This is the upright of a desktop printer with generatively designed frames. It carries the rail on which the printer's arm climbs. Coordinates: x right, y rear, z up from the desk; y = 0 is the rail's seat.

- Rail: 15 mm wide, 240 long, facing front, centred on x = 0, z = 221; six M3 screws at 40 pitch. Its block is 58.8 long, travels from z = 131 to 311 (centres) and must not run off.
- Base: M5 screws from below at (0, 15, 97), (-2, 52, 97) and (-25, 52, 79); 3 mm dowels at (0, 3, 97) and (5, 52, 97).
- Home sensor M5 x 0.5, pointing right, tip at (15.5, 12.5, 318).
- M4 screw for cable clips, from the right, at (-8, 72, 168).
- Keep 13 mm clear round the lifting screw at x = -27.5, y = 22.
- A crash puts 34 N·m on the rail in the plane of its seat, and 14 N·m fore and aft.
- 100 a year.

The rail needs a straight, stiff back, and the three feet lie behind it and at two heights. I join them with branching struts, two rear legs that merge into one spine behind the rail. Such a shape suits A356 poured in printed sand cores, with 1.5 mm of stock on the seats.

The rail lies on a bar 15 mm wide and 8 thick, against a milled shoulder 3 mm high. Raised stops close both ends of the seat, so the block cannot leave the rail. Seat, shoulder and soles are all milled from the front in one set-up, which makes the rail square to the base.

The outer foot stands 25 mm to the side of the front one. The crash moment of 34 N·m then asks about 34 / 0.025 = 1.4 kN between them, which M5 screws bear. The struts pass round the lifting screw, and lugs carry the sensor and the cable clips.

The model, in build123d:

```python
"""Column."""

import functools
import itertools
import math
from collections import defaultdict, namedtuple
from build123d import *

UP, DOWN, FRONT, BACK, LEFT, RIGHT = (0, 0, 1), (0, 0, -1), (0, -1, 0), (0, 1, 0), (-1, 0, 0), (1, 0, 0)
ON = (Align.CENTER, Align.CENTER, Align.MIN)
PITCH = {2.5: 0.45, 3: 0.5, 4: 0.7, 5: 0.8}  # metric coarse threads
SINK_D = 6.8  # countersink for ISO 10642 M3
CLIP_BOSS = 10
DOWEL_D, DOWEL_L = 3, 8
Rail = namedtuple("Rail", "wide high waist pitch sink top gap block_wide block_long steel_long holes deep")
RAIL_15 = Rail(15, 10, 12.6, 40, 4.5, 16, 4, 32, 58.8, 43.4, (25, 25), 4)  # miniature profile rail 15, long block
RAIL_PLAY, STOP_T = 0.2, 4  # between a rail's end and its stop; the stop's thickness
SHOULDER_W, SHOULDER_ROOM = 2.5, {15: 1, 9: 0.5}  # each rail is pushed against a milled shoulder: its width, and its room under the block
SENSOR_BOSS_T = 7
SENSOR_D = 5
SENSOR_PITCH = 0.5
SENSOR_L = 14
SENSOR_EAR = 10
Z_RAIL_L = 240
Z_RAIL_MID = 221
Z_BLOCK = 256
COLUMN_T, COLUMN_SOLE = 8, 97
COLUMN_FEET = [(0, 15, COLUMN_SOLE), (-25, 52, 79), (-2, 52, COLUMN_SOLE)]  # where the M5 screws enter the soles: front, outer and inner foot
COLUMN_BOSS = 12.5
COLUMN_DOWELS = [(0, 3, COLUMN_SOLE), (5, 52, COLUMN_SOLE)]
Z_SENSOR, Z_SENSOR_SEAT = (15.5, 12.5, 318), 11
COLUMN_CLIP = (-8, 72, 168)
CAGE, ROOT_FLARE, FORK_SWELL, CROTCH_WEB = 1.52, 1.2, 1.3, 1.3  # a cage's corner over the strut's radius; swell at roots, forks and crotches
QUARTIC = ((36, 0, 0, 0, 0), (-39, 144, -108, 48, -9), (26, -128, 240, -128, 26), (-9, 48, -108, 144, -39), (0, 0, 0, 0, 36))  # Bezier points through five even points
COLUMN_NODES = dict(
    heel=(-25, 52, 81), calf=(-26, 52, 104), knee=(-25, 52, 149), thigh=(-15, 48, 177), hip=(-5, 28, 205), top=(-1, 8, 234), spine=(0, 7, 262), spine_end=(0, 5, 332), stay=(-11, 32, 139), stay_end=(-1, 4, 125),
    inner_heel=(-2, 52, 99), inner_calf=(-1, 48, 128), inner_knee=(1, 38, 150), inner_thigh=(0, 27, 178), prop=(1, 22, 124), prop_end=(0, 9, 106), rung_end=(0, 4, 168))
COLUMN_STRUTS = [(5.2, "heel calf"), (6.2, "calf knee"), (5.5, "knee thigh hip"), (5.5, "hip top"), (4.2, "top spine"), (3, "spine spine_end"), (4.6, "knee stay stay_end"), (5, "inner_heel inner_calf inner_knee"),
                 (4.6, "inner_knee inner_thigh hip"), (4.2, "inner_knee prop prop_end"), (3.8, "inner_thigh rung_end")]


def at(point, way=UP, x=None):
    """A place whose z points along way."""
    return Plane(origin=point, z_dir=way, x_dir=x or (BACK if way[0] else RIGHT)).location


def step(point, way, distance):
    return tuple(p + w * distance for p, w in zip(point, way))


def placed(place, points):
    return [tuple(round(n, 6) for n in (place * Pos(p)).position) for p in points]


def way_of(place, axis="z_dir"):
    return tuple(round(n, 9) for n in getattr(Plane(place), axis))


def block(x0, x1, y0, y1, z0, z1, mode=Mode.ADD):
    with Locations(((x0 + x1) / 2, (y0 + y1) / 2, (z0 + z1) / 2)):
        Box(abs(x1 - x0), abs(y1 - y0), abs(z1 - z0), mode=mode)


def bosses(points, way, d, length, mode=Mode.ADD):
    """Cylinders that start at the points and run along way."""
    with Locations(*[at(p, way) for p in points]):
        Cylinder(d / 2, length, align=ON, mode=mode)


def outline(plane, corners, radius=0):
    """A polygon on a plane, grown all round by the radius."""
    with BuildSketch(plane, mode=Mode.PRIVATE) as sketch:
        if len(corners) == 1:
            with Locations(*corners):
                Circle(radius)
        elif len(corners) == 2:
            SlotArc(Edge.make_line(*corners), 2 * radius)
        else:
            area = sum(a[0] * b[1] - a[1] * b[0] for a, b in zip(corners, corners[1:] + corners[:1]))
            Polygon(*(corners if area > 0 else corners[::-1]), align=None)
            if radius:
                offset(amount=radius)
    return sketch.sketch


def pad(sketch, amount, radius):
    """Adds a pad whose far edge is rounded."""
    face = sketch.faces()[0]
    with BuildPart(mode=Mode.PRIVATE) as padded:
        extrude(sketch, amount)
        fillet(padded.faces().sort_by(Axis(face.center(), face.normal_at() * amount))[-1].edges(), radius)
    add(padded.part)


def turned(profile, mode=Mode.ADD):
    """Revolves (radius, z) points about z."""
    return revolve(outline(Plane.XZ, profile), Axis.Z, mode=mode)


Holes = namedtuple("Holes", "name kind d depth side points")
LEAD_IN, OVER_MOUTH = 0.3, 3


def thread_pitch(holes):
    return SENSOR_PITCH if holes.kind == "fine" else PITCH[holes.d]


def hole_tool(holes):
    r, depth = holes.d / 2, holes.depth
    if holes.kind in ("tap", "fine"):
        core, floor = r - thread_pitch(holes) / 2, depth + 3 * thread_pitch(holes)
        profile = [(r, OVER_MOUTH), (r, -depth), (core, -depth), (core, -floor), (0, -floor - 0.6 * core)]
    elif holes.kind == "sink":
        profile = [(SINK_D / 2 + 1.5, 1.5), (r, r - SINK_D / 2), (r, -depth), (0, -depth - 0.6 * r)]
    elif holes.kind in ("bore", "ream"):
        profile = [(r + LEAD_IN, OVER_MOUTH), (r + LEAD_IN, 0), (r, -LEAD_IN), (r, -depth), (0, -depth - 0.6 * r * (holes.kind == "ream"))]
    else:
        profile = [(r, OVER_MOUTH + 9 * (holes.kind == "seat")), (r, -depth), (0, -depth - 0.6 * r * (holes.kind == "drill"))]
    with BuildPart(mode=Mode.PRIVATE) as tool:
        turned([(0, profile[0][1]), *profile])
    return tool.part


def cut(table):
    """Cuts every hole of a table."""
    add([at(p, holes.side) * tool for holes in table for tool in [hole_tool(holes)] for p in holes.points], mode=Mode.SUBTRACT)


Facing = namedtuple("Facing", "name side cutter points grow", defaults=(0,))
STOCK, CUTTER_REACH = 1.5, 110


def mill(table):
    """Takes off what the cutters sweep."""
    for facing in table:
        plane = Plane(at(facing.points[0], facing.side))
        corners = [tuple(plane.to_local_coords(Vector(p)))[:2] for p in facing.points]
        extrude(outline(plane, corners, facing.grow + facing.cutter / 2), CUTTER_REACH, dir=facing.side, mode=Mode.SUBTRACT)


def mix(*terms):
    """The sum of (weight, point) terms."""
    return tuple(sum(w * p[i] for w, p in terms) for i in range(3))


def cage(nodes, chains):
    """A cage of quads round the struts. Each strut is a four-sided tube; at a fork the tubes share two poles and a point in each crotch."""
    at = {name: Vector(*p[:3]) for name, p in nodes.items()}
    size = {name: {} for name in nodes}
    for radius, names in chains:
        for a, b in itertools.pairwise(names.split()):
            size[a][b] = size[b][a] = radius if isinstance(radius, tuple) else (radius, radius)
    way = {(a, b): (at[b] - at[a]).normalized() for a in nodes for b in size[a]}
    pole = {a: Vector(p[3]).normalized() for a, p in nodes.items() if len(p) > 3}
    for a in nodes:
        if a not in pole and len(size[a]) > 2:
            triples = itertools.combinations([way[a, b] for b in size[a]], 3)
            pole[a] = max(((q - p).cross(r - p) for p, q, r in triples), key=lambda v: v.length).normalized()
    while len(pole) < len(nodes):
        pole |= {a: pole[b] for a in nodes if a not in pole for b in size[a] if b in pole}
    points, quads, rings = [], [], {}

    def corner(p):
        points.append(p)
        return len(points) - 1

    def ring(centre, along, up, wide, thick):
        up = (up - along * up.dot(along)).normalized()
        return [corner(centre + v * CAGE) for v in (up * thick, along.cross(up) * wide, up * -thick, up.cross(along) * wide)]

    for a, ends in size.items():
        names, up = list(ends), pole[a]
        wide, thick = (sum(s[i] for s in ends.values()) / len(ends) for i in (0, 1))
        if len(names) == 1:
            rings[a, names[0]] = ring(at[a], way[a, names[0]], up, wide * ROOT_FLARE, thick * ROOT_FLARE)
            quads.append(rings[a, names[0]][::-1])
        elif len(names) == 2:
            rings[a, names[0]] = ring(at[a], (way[a, names[0]] - way[a, names[1]]).normalized(), up, wide, thick)
            rings[a, names[1]] = rings[a, names[0]][::-1]
        else:
            flat = {b: (way[a, b] - up * way[a, b].dot(up)).normalized() for b in names}
            turn = {b: math.atan2(up.cross(flat[names[0]]).dot(flat[b]), flat[names[0]].dot(flat[b])) % math.tau for b in names[1:]} | {names[0]: 0}
            names.sort(key=turn.get)
            poles = [corner(at[a] + up * (side * FORK_SWELL * max(s[1] for s in ends.values()))) for side in (1, -1)]
            crotches = []
            for b, c in zip(names, names[1:] + names[:1]):
                gap, share = (turn[c] - turn[b]) % math.tau, ends[b][0] / (ends[b][0] + ends[c][0])
                reach = CAGE * (ends[b][0] + ends[c][0]) / 2 / math.sin(min(gap, math.pi) / 2)
                if gap < 0.8 * math.pi:
                    reach = min(reach * CROTCH_WEB, 0.42 * min((at[n] - at[a]).length for n in (b, c)) / math.cos(gap / 2))
                rise = (way[a, b] + way[a, c]).dot(up) / 2 * max(math.cos(gap / 2), 0)
                crotches.append(corner(at[a] + (flat[b] * math.cos(gap * share) + up.cross(flat[b]) * math.sin(gap * share) + up * rise) * reach))
            for k, b in enumerate(names):
                rings[a, b] = [poles[0], crotches[k - 1], poles[1], crotches[k]]
    for a, b in [pair for pair in way if pair[0] < pair[1]]:
        along, first, last = way[a, b], rings[a, b], rings[b, a][::-1]
        across = lambda r, k: (v := points[r[k]] - points[r[k - 2]]) - along * v.dot(along)
        last = max((last[k:] + last[:k] for k in range(4)), key=lambda r: sum(across(r, k).normalized().dot(across(first, k).normalized()) for k in (0, 1)))
        start, end = max((points[k] - at[a]).dot(along) for k in first), min((points[k] - at[a]).dot(along) for k in last)
        wide, thick = size[a][b]
        if across(first, 0).normalized().cross(pole[a]).length > 0.7:
            wide, thick = thick, wide
        stations = [] if len(size[a]) == len(size[b]) == 2 else [0.5] if end - start < 8 * wide else [0.22, 0.78]
        waists = [ring(at[a] + along * (start + (end - start) * s), along, across(first, 0).normalized() * (1 - s) + across(last, 0).normalized() * s, wide, thick) for s in stations]
        for p, q in itertools.pairwise([first, *waists, last]):
            quads += [[p[k - 1], p[k], q[k], q[k - 1]] for k in range(4)]
    return {k: tuple(p) for k, p in enumerate(points)}, quads


def rounded_off(points, grids):
    """One Catmull-Clark step on grids of point names. Gives the finer points and grids, and where the given points come to lie on the smooth skin."""
    middles, faces_at, edges_at, faces_on = {}, defaultdict(list), defaultdict(list), defaultdict(list)
    for grid in grids:
        for i, j in itertools.product(range(len(grid) - 1), repeat=2):
            quad = grid[i][j], grid[i + 1][j], grid[i + 1][j + 1], grid[i][j + 1]
            middle = middles[frozenset(quad)] = mix(*((0.25, points[k]) for k in quad))
            for k in range(4):
                faces_at[quad[k]].append(middle)
                edges_at[quad[k]].append(points[quad[k - 1]])
                faces_on[frozenset((quad[k], quad[k - 1]))].append(middle)
    finer, skin = dict(middles), {}
    for edge, faces in faces_on.items():
        finer[edge] = mix(*((0.25, p) for p in (*faces, *(points[k] for k in edge))))
    for k, faces in faces_at.items():
        n = len(faces)
        finer[frozenset((k,))] = mix(((n - 2) / n, points[k]), *((1 / n**2, p) for p in faces + edges_at[k]))
        skin[k] = mix(((n - 1) / (n + 5), points[k]), *((4 / n / (n + 5), p) for p in faces), *((2 / n / (n + 5), p) for p in edges_at[k]))
    halves = [(i // 2, (i + 1) // 2) for i in range(2 * len(grids[0]) - 1)]
    return finer, [[[frozenset(grid[i][j] for i in rows for j in columns) for columns in halves] for rows in halves] for grid in grids], skin


def branches(nodes, chains):
    """Smooth solids of struts that flow into each other. nodes: name: (x, y, z[, the way a flat strut faces]); chains: (radius or (half width, half thickness), the nodes it passes)."""
    points, quads = cage(nodes, chains)
    grids = [[[a, d], [b, c]] for a, b, c, d in quads]
    for _ in range(2):
        points, grids, skin = rounded_off(points, grids)
    skin = rounded_off(points, grids)[2]
    through = lambda row: [mix(*((w / 36, p) for w, p in zip(weights, row))) for weights in QUARTIC]
    patches = [[through(column) for column in zip(*(through([skin[k] for k in row]) for row in grid))] for grid in grids]
    return [Solid(Shell(faces)) for faces in Face.sew_faces([Face.make_bezier_surface(patch) for patch in patches])]


def rail_holes(rail, length):
    count = int(length // rail.pitch)
    return [(k - (count - 1) / 2) * rail.pitch for k in range(count)]


def seat_ends(middle, length):
    return middle - length / 2 - RAIL_PLAY, middle + length / 2 + RAIL_PLAY


def shoulder_high(rail):
    return rail.gap - SHOULDER_ROOM[rail.wide]


def rail_shoulder(place, rail, length, deep):
    """Adds the shoulder of a rail, with its stock. The rail runs along the place's x, and the shoulder lies toward its -y."""
    back, flank, high = -rail.wide / 2 - SHOULDER_W, STOCK - rail.wide / 2, shoulder_high(rail)
    section = [(back, -deep), (flank, -deep), (flank + 2 * high, STOCK), (flank, high + STOCK), (back, high + STOCK)]  # as cast, its flank slopes down to the seat
    with BuildPart(mode=Mode.PRIVATE) as shoulder:
        extrude(outline(Plane.YZ, section), seat_ends(0, length)[1], both=True)
    add(place * shoulder.part)


def rail_seat(axis, place, rail, length, over):
    """The cuts for a rail: the shoulder's top, the seat up to the shoulder, and one across each stop, which frees the corner."""
    end, half, cutter = seat_ends(0, length)[1] - 5, rail.wide / 2, 10
    return [Facing(f"{axis} rail shoulder", way_of(place), cutter, placed(place, [(s, -half, shoulder_high(rail)) for s in (-end, end)])),
            Facing(f"{axis} rail seat", way_of(place), cutter, placed(place, flat(-end, end, cutter / 2 - half, half + over, 0))),
            *[Facing(f"{axis} rail stop", way_of(place), cutter, placed(place, [(s, 0, 0), (s, -half - SHOULDER_W, 0)])) for s in (-end, end)]]


Z_RAIL, Z_SLIDER = (at((0, 0, z), FRONT, UP) for z in (Z_RAIL_MID, Z_BLOCK))
Z_ENDS = seat_ends(Z_RAIL_MID, Z_RAIL_L)
Z_RAIL_SCREWS = [(0, 0, Z_RAIL_MID + s) for s in rail_holes(RAIL_15, Z_RAIL_L)]


def flat(x0, x1, y0, y1, z):
    return [(x0, y0, z), (x1, y0, z), (x1, y1, z), (x0, y1, z)]


COLUMN_FACINGS = [
    *rail_seat("Z", Z_RAIL, RAIL_15, Z_RAIL_L, 0),
    Facing("soles", FRONT, 14, [(x, COLUMN_FEET[2][1] + 7, COLUMN_SOLE - 7) for x in (-10, 12)]),
    Facing("outer sole", FRONT, 14, [(COLUMN_FEET[1][0] + s, COLUMN_FEET[1][1] + 7, COLUMN_FEET[1][2] - 7) for s in (-7, 7)])]
COLUMN_HOLES = [
    Holes("Z rail", "tap", 3, COLUMN_T + 3.5, FRONT, Z_RAIL_SCREWS),
    Holes("Z sensor", "fine", SENSOR_D, SENSOR_L - 3, RIGHT, [(Z_SENSOR_SEAT, *Z_SENSOR[1:])]),
    Holes("loom clips", "tap", 4, 11, RIGHT, [COLUMN_CLIP]),
    Holes("feet", "tap", 5, 10.5, DOWN, COLUMN_FEET),
    Holes("dowels", "ream", DOWEL_D + 0.03, DOWEL_L / 2 + 1, DOWN, COLUMN_DOWELS)]


@functools.cache
def column_casting():
    half, (x, y, z) = RAIL_15.wide / 2, COLUMN_FEET[0]
    with BuildPart() as column:
        block(-half, half, -STOCK, COLUMN_T, *Z_ENDS)
        block(-half, half, -RAIL_15.high, COLUMN_T, COLUMN_SOLE - STOCK, Z_ENDS[0] + STOCK)  # end stops
        block(-half, half, -RAIL_15.high, COLUMN_T, Z_ENDS[1] - STOCK, Z_ENDS[1] + STOP_T)
        extrude(outline(Plane.XY.offset(z - STOCK), [(x, COLUMN_T - 1), (x, y)], COLUMN_BOSS / 2), 16 + STOCK)
        rail_shoulder(Z_RAIL, RAIL_15, Z_RAIL_L, COLUMN_T - 2)
        bosses([step(COLUMN_FEET[1], DOWN, STOCK)], UP, COLUMN_BOSS, 6 + STOCK)
        pad(outline(Plane.XY.offset(z - STOCK), [COLUMN_FEET[2][:2], (COLUMN_DOWELS[1][0] - 1.5, COLUMN_DOWELS[1][1])], COLUMN_BOSS / 2), 9 + STOCK, 2)
        extrude(outline(Plane.YZ.offset(Z_SENSOR_SEAT), [(COLUMN_T - 1, Z_SENSOR[2]), Z_SENSOR[1:]], SENSOR_EAR / 2), -SENSOR_BOSS_T)
        bosses([COLUMN_CLIP], LEFT, CLIP_BOSS, 9)  # lug for the looms
        extrude(outline(Plane.XY.offset(COLUMN_CLIP[2]), [(COLUMN_CLIP[0] - 10, COLUMN_NODES["thigh"][1] + 2), (COLUMN_CLIP[0] - 4.5, COLUMN_CLIP[1] - 2)], 4), 3.5, both=True)
        add(branches(COLUMN_NODES, COLUMN_STRUTS))
    return column.part


with BuildPart() as column:
    add(column_casting())
    mill(COLUMN_FACINGS)
    cut(COLUMN_HOLES)

result = column.part
```
